This part carries the left end of a tilting shoe bin. Datum: pivot axis; x rearward, y up, z inward from the bracket's outer face, in mm.

- Pivot pin: 12 mm journal from z −1 to 7, between 20 mm flanges; 160 N.
- Door: inner face at x −17, screw pilots at y −44, 124 and 154, z 18, for 3.5 × 16 screws, heads 4 off the board.
- Stop peg on the cabinet: 15 across, at (0, 181) when shut, reaching z 9. It must stop the bin shut and at 70° open; 110 N when open, more if dropped.
- Three 12 mm boards end at z 3, each with a central end screw. Centre lines: (−21, −74.5) to (69, −81); (35, 15) to (76, 128); (149, 57) to (104, −54). The first's front edge sits 4 mm deep in a groove in the door. The second slides in from above.
- Cabinet: back at x 187, bottom at y −92.
- Damp shoes; 10,000 openings; 60,000 a year.

One piece must be bearing, stop and board rack, which points to an ABS injection moulding: a fan-shaped plate 3 mm thick with 2 mm ribs.

The rim, at 172 mm radius, passes 1.5 mm under the peg. A block at each end rises to 187 mm and meets the peg at 0° and 70°. Their roots are rounded to 6 mm, since a dropped bin strikes there. At 110 N the rear block, over 16 mm wide, sees a nominal 7 MPa in the plate alone.

An 18 mm collar, 6 mm long, gives the journal a 12.3 mm bore and 1 mm of float at each end. Ribbed forks and tabs form 12.4 mm slots that set each board's angle, so one screw per end is enough. The rim's rib is broken where the second board slides in.

Three lugs, 4 mm thick between cheeks, take the door's screws. The top one's upper cheek runs out into the plate as a gusset. Four windows save material. Ribs are drafted 1°, and the lug holes need a slide.

The part in CadQuery (millimetres):

```python
"""Left bracket. A fan-shaped plate. The stop peg runs along its rim, between a block at each end."""

import math

import cadquery as cq

BOARD = 15
CLEAR = 0.5  # a clearance hole over its screw
SCREW_D = 3.5
HEAD_RISE = 4  # a short screw's head above the board's face, which leaves 3 over its tip
PIVOT_Y = 32
OPEN = 70
BACKSET = PIVOT_Y - BOARD
PIN_D = 12
PIN_PLAY = 0.3
HUB_D = 18
HUB_H = 6
LEAD_IN = 0.5
PEG_D = 15
PEG_RISE = 181
WALL, RIB, RIB_H, ROOT_R, DRAFT = 3, 2, 7, 0.8, 1
RIM_R, BLOCK_R, BLOCK_ROOT_R, WINDOW_RIM_R, WINDOW_R = 172, 187, 6, 146, 6
REAR_EDGES = [((69, -90), 34), ((116, -58), 56)]  # a point on each and its slope
WINDOWS = [[(10, -20), (10, -58), (32, -60), (32, -20)], [(2, 16), (20, 16), (76, 170), (2, 170)],
           [(46, -63), (82, -63), (112, 18), (46, -12)], [(54, 12), (124, 44), (144, 94), (110, 165)]]
LUG_Y, LUG_W, LUG_T, LUG_CHEEK, LUG_L, LUG_SCREW = (-44, 124, 154), 18, 4, 9, 26, 18
GUSSET_Y, GUSSET_L = LUG_Y[-1] + (LUG_W - RIB) / 2, 42  # the top lug's upper cheek runs out into the plate
SHELF_T = 12
SLOT_W = 12.4
TAB_L = 15
SHELF_W = 120
FLOOR_W = 90
FLOOR_SEAT, MIDDLE_SEAT, REAR_SEAT = ((-21, -74.5), -4), ((35, 15), 70), ((149, 57), -112)
SEATS = [(FLOOR_SEAT, FLOOR_W), (MIDDLE_SEAT, SHELF_W), (REAR_SEAT, SHELF_W)]
SHELF_SCREWS = [(x + width / 2 * math.cos(math.radians(slope)), y + width / 2 * math.sin(math.radians(slope)))
                for ((x, y), slope), width in SEATS]


def countersink(holes, d):
    """Clearance hole and seat for a countersunk wood screw, at the current points."""
    return holes.cskHole(d + CLEAR, 2 * d, 90)


def frame(point, slope, z=0):
    """A level workplane at a point, with its x axis along the slope."""
    return cq.Workplane("XY", origin=(*point, z)).transformed(rotate=(0, 0, slope))


def rib(plane, x, y, length, width, height=RIB_H):
    """A drafted wall that stands on the bracket's plate. It runs from (x, y) along the plane's x axis."""
    return plane.center(x + length / 2, y).rect(length, width).extrude(height, taper=DRAFT)


def rim_section(plane, edge):
    """The drafted section of the rim's wall, whose face towards the peg stands on the edge."""
    lean = RIB_H * math.tan(math.radians(DRAFT))
    return plane.polyline([(edge - RIB, 0), (edge, 0), (edge - lean, RIB_H), (edge - RIB + lean, RIB_H)]).close()


far, seat_w = 4 * RIM_R, SLOT_W + 2 * RIB

# the room that the peg sweeps
opened = frame((0, 0), -OPEN).plane
track = (
    cq.Workplane("XY")
    .polyline([(-PEG_D / 2, 0), *[opened.toWorldCoords((PEG_D / 2, y)) for y in (0, far)], (-PEG_D / 2, far)])
    .close()
    .extrude(WALL)
    .cut(cq.Workplane("XY").circle(RIM_R).extrude(WALL))
    .edges("|Z")
    .filter(lambda e: math.hypot(e.Center().x, e.Center().y) < BLOCK_R)
    .fillet(BLOCK_ROOT_R)
)

bracket = cq.Workplane("XY").circle(BLOCK_R).extrude(WALL).cut(track)
for edge, y in [(FLOOR_SEAT, -seat_w / 2 - RIB / 2), *[(edge, 0) for edge in REAR_EDGES]]:
    bracket = bracket.cut(frame(*edge).center(0, y - far / 2).rect(far, far).extrude(WALL))
for corners in WINDOWS:
    window = (
        cq.Workplane("XY").polyline(corners).close().extrude(WALL)
        .intersect(cq.Workplane("XY").circle(WINDOW_RIM_R).extrude(WALL))
        .edges("|Z").fillet(WINDOW_R)
    )
    bracket = bracket.cut(window)

# runs along rim and blocks, open where the middle board slides in
turn = math.asin((PEG_D / 2 - BLOCK_ROOT_R) / (RIM_R + BLOCK_ROOT_R))  # from a block's face to its root's centre
root_x, root_y = (RIM_R + BLOCK_ROOT_R) * math.cos(turn), BLOCK_ROOT_R - PEG_D / 2
turn = math.degrees(turn)
block = cq.Workplane("YZ", origin=(root_x, 0, WALL))
rim_end = rim_section(block, -PEG_D / 2).extrude(BLOCK_R - RIM_R)
rim_end = rim_end.union(rim_section(block, -PEG_D / 2).revolve(90 + turn, (root_y, 0), (root_y, -1)))
rim = (
    rim_section(cq.Workplane("XZ", origin=(0, 0, WALL)), RIM_R)
    .revolve(OPEN + 2 * turn, (0, 0), (0, 1))
    .rotate((0, 0, 0), (0, 0, 1), 90 - OPEN - turn)
    .union(rim_end.rotate((0, 0, 0), (0, 0, 1), 90 - OPEN))
    .union(rim_end.mirror("XZ").rotate((0, 0, 0), (0, 0, 1), 90))
    .intersect(cq.Workplane("XY", origin=(0, 0, WALL)).circle(BLOCK_R).extrude(RIB_H, taper=DRAFT))
    .cut(frame(*MIDDLE_SEAT, WALL).rect(far, seat_w).extrude(RIB_H, taper=-DRAFT))
)

# lies on the front
top = cq.Workplane("XY", origin=(0, 0, WALL))
front = rib(top, -BACKSET - RIB, (LUG_Y[0] + PEG_RISE) / 2, 2 * RIB, PEG_RISE - LUG_Y[0])
for y in LUG_Y:  # each between two cheeks
    front = front.union(rib(top, -BACKSET - LUG_CHEEK, y, LUG_CHEEK + LUG_T, LUG_W, LUG_L - WALL))
    for side in (-1, 1):
        cheek_y = y + side * (LUG_W - RIB) / 2
        front = front.union(rib(top, -BACKSET - LUG_CHEEK, cheek_y, 2 * LUG_CHEEK, RIB, LUG_L - WALL))
front = front.union(rib(top, -BACKSET, GUSSET_Y, GUSSET_L, RIB, LUG_L - WALL))

bracket = (
    bracket.union(cq.Workplane("XY").circle(HUB_D / 2).extrude(HUB_H))
    .edges(cq.selectors.NearestToPointSelector((0, 0, WALL)))
    .fillet(ROOT_R)
)
lug_roots = cq.selectors.BoxSelector(
    (-BACKSET - LUG_CHEEK - 1, LUG_Y[0] - LUG_W, WALL - 0.1), (-BACKSET + LUG_CHEEK + 0.1, PEG_RISE + 1, WALL + 0.1)
)
gusset_roots = cq.selectors.BoxSelector(
    (-BACKSET, GUSSET_Y - RIB, WALL - 0.1), (-BACKSET + GUSSET_L + 1, GUSSET_Y + RIB, WALL + 0.1)
)
bracket = bracket.union(front).edges(lug_roots + gusset_roots).fillet(ROOT_R)

# the gusset's slope
toe = GUSSET_L + ROOT_R - BACKSET
bracket = bracket.cut(
    cq.Workplane("XZ", origin=(0, GUSSET_Y, 0))
    .polyline([(LUG_CHEEK - BACKSET, LUG_L), (toe, WALL), (toe, LUG_L)])
    .close()
    .extrude(RIB, both=True)
)

bracket = bracket.union(rim)
for seat, width in SEATS:  # a fork and two tabs for each board
    top = frame(*seat, WALL)
    bracket = bracket.union(rib(top, -RIB, 0, RIB, seat_w))
    for y in (-(seat_w - RIB) / 2, (seat_w - RIB) / 2):
        for x in (-RIB, width - TAB_L - SHELF_T / 2):
            bracket = bracket.union(rib(top, x, y, TAB_L, RIB))
bracket = bracket.cut(cq.Workplane("YZ", origin=(-BACKSET, 0, 0)).rect(far, far).extrude(-BLOCK_R))

lug_face = cq.Workplane("YZ", origin=(HEAD_RISE - BACKSET, 0, LUG_SCREW))
bracket = countersink(bracket.copyWorkplane(lug_face).pushPoints([(y, 0) for y in LUG_Y]), SCREW_D)
for y in LUG_Y:  # each head's seat runs out to the lug's tip, so that it leaves the mould
    bracket = bracket.cut(
        cq.Workplane("XY", origin=(HEAD_RISE - BACKSET, y, LUG_SCREW - CLEAR))
        .polyline([(0, -SCREW_D), (0, SCREW_D), (-SCREW_D / 2, SCREW_D / 2), (-SCREW_D / 2, -SCREW_D / 2)])
        .close()
        .extrude(LUG_CHEEK, taper=-DRAFT)
    )
bracket = countersink(
    bracket.copyWorkplane(cq.Workplane("YX")).pushPoints([(y, x) for x, y in SHELF_SCREWS]), SCREW_D
)
bracket = (
    bracket.copyWorkplane(cq.Workplane("XY", origin=(0, 0, HUB_H)))
    .pushPoints([(0, 0)])
    .cskHole(PIN_D + PIN_PLAY, PIN_D + 4 * LEAD_IN, 90)
)

result = bracket
```
